The front skin of a child-size robot's torso. It hides frame and cables and takes knocks, but carries nothing.

Datum: x backward, y sideways from the middle, z up from the hip axis.
- It meets the back skin at x = −3.
- Frame: side plates with outer faces at y = ±70. They have M3 threads at x = −36, z = 96 and x = −45, z = 288.
- Base plate: top at z = 69, front at x = −79, half width 83 mm.
- Cables inside reach x = −84 at z = 125 and x = −89 at z = 240. The plugs of the two leg cables reach x = −90 at z = 216 to 230.
- Shoulder tubes: 64 mm diameter, along y at x = 0, z = 314.
- Neck collar: 87 mm diameter, upright at x = −10, up to z = 372.
- A 6 mm cable leaves upward on each side at y = ±82. Below that it comes round the front edge of the side plate and rises outside it to a clip, past x = −58, y = ±78 at z = 288. It already has its plugs on both ends when the skin goes on.
- It comes off for service. 50 a year.

At 50 a year a doubly curved skin with bosses doesn't earn a mould. It is sintered from PA12 powder and painted.

The wall is 2.2 mm. The form starts just above the base plate, 0.3 mm clear of it, and swells from x = −81 to about −97 toward the chest, which keeps it in front of the cables. The shoulders close in a dome.

Four 11 mm bosses run inward from the skin, the lower two to the side plates and the upper two to posts that stand on these. Screw heads sit at their inner ends, on 2.5 mm of nylon, so short M3 screws do and the thin skin isn't pulled in.

The shoulder openings are 66 mm, 1 mm clear of the tubes all round, and the neck's is 88.2 mm. Both are cut by the seam, so that the shell can go on straight from the front.

On that way, upper bosses that reached in to y = ±70 would run into the arm cables, which rise 13 mm ahead of the screws at y = ±78. So these two bosses end at y = ±90, some 5 mm outside the cables, which lie further out at the bosses' lower edge. They sit on steel M3 hexagon standoffs 20 mm long, with threads at least 6 mm deep, which are screwed into the side plates first. Strong threadlocker keeps the standoffs there when the skin comes off.

The seam lies 6.7 mm behind the collar's middle, where a round opening would have narrowed to 87.2 mm. That would leave 0.1 mm a side, too little for a sintered and painted edge. So from x = −10 back to the seam the opening's flanks run straight, 88.2 mm apart, and pass the collar with 0.6 mm a side.

The arm cables get notches 10 mm wide that are open at the seam. The shell closes round them, and no plug has to come off. It ends 0.3 mm short of x = −3, half of an even gap.

The part in FreeCAD (millimetres):

```python
"""Chest shell."""

import math
import FreeCAD as App
import Part
from FreeCAD import Vector

LEFT, RIGHT = -1, 1
SIDES = (LEFT, RIGHT)
WAIST_Z = 61  # heights in the torso count from the hip pitch axis
SHOULDER_Y, SHOULDER_Z = 150, 314
NECK_X, NECK_Z = -10, 402
CLEARANCE = 3.4  # for the M3 cap screws
HEAD = 5.5
DRIVE_MOUNT = 8  # depth of the mounting face
BRACKET_REACH = 38
TUBE_LENGTH = 42
TUBE_D = 64
BASE_TOP = WAIST_Z + DRIVE_MOUNT
FRAME_OUT = SHOULDER_Y - BRACKET_REACH - TUBE_LENGTH
SHOULDER_DRIVE_Y = SHOULDER_Y - BRACKET_REACH
NECK_DRIVE_Z = NECK_Z - BRACKET_REACH
SHELL_WALL, SEAM_X, SEAM = 2.2, -3, 0.6
SHELL_POST = 20  # standoffs under the chest's upper bosses, which so pass outside the arm cables
SHELL_GRIP = 2.5
SHELL_SCREWS = ((-36, 96, 0), (-45, 288, SHELL_POST))  # x, z, post
COLLAR_D = 87
ARM_CABLE = 6
ARM_CABLE_Y = 82  # its notch lies on the shells' seam, so that they close round the finished harness

# Rows (z, front, back, half width, fullness), and the dome (depth, squareness at front, back and sides) that closes the top
TORSO_SKIN = ((BASE_TOP + 0.3, -81, 68, 84, 3.5), (115, -87, 76, 90, 3.5), (175, -93, 79, 96, 3.5), (372, -97, 79, 103, 3.3))
TORSO_TOP = (130, 2.1, 3.3, 6)


def rod(diameter, x, z, side, y0, y1):
    """A cylinder that runs outward on one side, from y0 to y1."""
    return Part.makeCylinder(diameter / 2, y1 - y0, Vector(x, side * y0, z), Vector(0, side, 0))


def section(z, front, back, half, fullness):
    """A level outline from front to back and half as wide each way; fullness 2 is an ellipse, 4 a cushion."""
    def point(step):
        c, s = math.cos(step * math.pi / 16), math.sin(step * math.pi / 16)
        r = (abs(c) ** fullness + abs(s) ** fullness) ** (-1 / fullness)
        return Vector((front + back) / 2 + r * c * (back - front) / 2, r * s * half, z)

    def arc(first):
        """A cubic spline through 17 points, with the outline's own tangents at both ends."""
        p = [point(first + k) for k in range(17)]
        ways = [(point(first + k + 0.01) - point(first + k - 0.01)) * 50 for k in range(17)]
        for _ in range(30):  # settles the inner tangents so that the curvature is continuous
            for k in range(1, 16):
                ways[k] = ((p[k + 1] - p[k - 1]) * 3 - ways[k - 1] - ways[k + 1]) * 0.25
        poles = [p[0], p[0] + ways[0] * (1 / 3)]
        poles += [p[k] * 2 - p[k + 1] + (ways[k] * 2 + ways[k + 1]) * (1 / 3) for k in range(1, 16)]
        poles += [p[16] - ways[16] * (1 / 3), p[16]]
        curve = Part.BSplineCurve()
        curve.buildFromPolesMultsKnots(poles, [4] + [1] * 15 + [4], [float(k) for k in range(17)], False, 3)
        return curve.toShape()

    return Part.Wire([arc(4), arc(20)])


def domed(row, depth, squareness):
    """Rows that close an end over depth; a squareness above 2 keeps the width longer, as shoulders do."""
    z, front, back, half, fullness = row
    mid, rows = (front + back) / 2, []
    for f in (0.12, 0.2, 0.3, 0.4, 0.5, 0.6, 0.7, 0.8, 0.87, 0.93, 0.97, 0.99, 1):
        rise = math.sqrt(1 - f * f)
        ahead, behind, across = ((1 - rise ** square) ** (1 / square) for square in squareness)
        rows.append((z + depth * (1 - rise), mid + (front - mid) * ahead, mid + (back - mid) * behind, half * across, fullness))
    return rows


def evenly(rows, count=22):
    """Rows at even steps, on curves that pass through the given ones and never overshoot them."""
    steps = [math.hypot(b[0] - a[0], max(abs(v - u) for u, v in zip(a[1:4], b[1:4]))) for a, b in zip(rows, rows[1:])]
    rates = [[(v - u) / h for u, v in zip(a, b)] for a, b, h in zip(rows, rows[1:], steps)]
    slopes = [rates[0], *([2 * p * q / (p + q) if p * q > 0 else 0 for p, q in zip(a, b)] for a, b in zip(rates, rates[1:])), rates[-1]]
    out = []
    for i in range(count):
        s, k = i * sum(steps) / (count - 1), 0
        while k < len(steps) - 1 and s > steps[k]:
            s, k = s - steps[k], k + 1
        t, h = s / steps[k], steps[k]
        out.append([(1 - t) ** 2 * ((1 + 2 * t) * a + t * h * p) + t * t * ((3 - 2 * t) * b + (t - 1) * h * q)
                    for a, b, p, q in zip(rows[k], rows[k + 1], slopes[k], slopes[k + 1])])
    return out


def skin(wall=0.0):
    """The smooth solid through the torso's rows; with wall, the room inside it, which runs past the open bottom."""
    rows = []
    for k, row in enumerate(TORSO_SKIN):
        a, b = TORSO_SKIN[max(k - 1, 0)], TORSO_SKIN[min(k + 1, len(TORSO_SKIN) - 1)]
        inset = [wall * math.hypot(1, (b[i] - a[i]) / (b[0] - a[0])) for i in (1, 2, 3)]
        rows.append((row[0], row[1] + inset[0], row[2] - inset[1], row[3] - inset[2], row[4]))
    bottom = (rows[0][0] - (1 if wall else 0), *rows[0][1:])
    top = (rows[-1][0] - wall, *rows[-1][1:])
    dome = domed(top, wall - TORSO_TOP[0], TORSO_TOP[1:])[::-1]
    return Part.makeLoft([section(*row) for row in evenly([bottom] + rows[1:-1] + dome)], True, False, False, 8)


# the room inside, less the screw bosses
room = skin(SHELL_WALL)
for side in SIDES:
    for x, z, post in SHELL_SCREWS:
        seat = FRAME_OUT + post
        room = room.cut(rod(11, x, z, side, seat, seat + 50))

shell = skin().cut(room)

# shoulder tubes
openings = [rod(TUBE_D + 2, 0, SHOULDER_Z, side, SHOULDER_DRIVE_Y - TUBE_LENGTH + 6, SHOULDER_DRIVE_Y + 10) for side in SIDES]

# neck collar
collar = COLLAR_D + 2 * SEAM
openings.append(Part.makeCylinder(collar / 2, 34, Vector(NECK_X, 0, NECK_DRIVE_Z - 14)))
# straight flanks from the collar's middle to the seam, so that the chest can pass it
openings.append(Part.makeBox(SEAM_X - NECK_X, collar, 40, Vector(NECK_X, -collar / 2, NECK_DRIVE_Z - 20)))

# arm cable notches
r, z = (ARM_CABLE + 4) / 2, SHOULDER_Z + 15
for side in SIDES:
    y = side * ARM_CABLE_Y
    a, b = Vector(SEAM_X, y - r, z), Vector(SEAM_X - 10, y - r, z)
    c, d = Vector(SEAM_X - 10, y + r, z), Vector(SEAM_X, y + r, z)
    notch = Part.Wire([
        Part.LineSegment(a, b).toShape(),
        Part.Arc(b, Vector(SEAM_X - 10 - r, y, z), c).toShape(),
        Part.LineSegment(c, d).toShape(),
        Part.LineSegment(d, a).toShape(),
    ])
    openings.append(Part.Face(notch).extrude(Vector(0, 0, 50)))

# screw holes, with a counterbore above the grip
for side in SIDES:
    for x, z, post in SHELL_SCREWS:
        seat = FRAME_OUT + post
        openings.append(rod(CLEARANCE, x, z, side, seat - 0.5, seat + SHELL_GRIP + 50))
        openings.append(rod(HEAD + 1, x, z, side, seat + SHELL_GRIP, seat + SHELL_GRIP + 50))

for opening in openings:
    shell = shell.cut(opening)

# the chest is the part in front of the seam
front = Part.makeBox(200, 400, 500, Vector(SEAM_X - SEAM / 2 - 200, -200, 0))
result = shell.common(front)
Part.show(result)
```
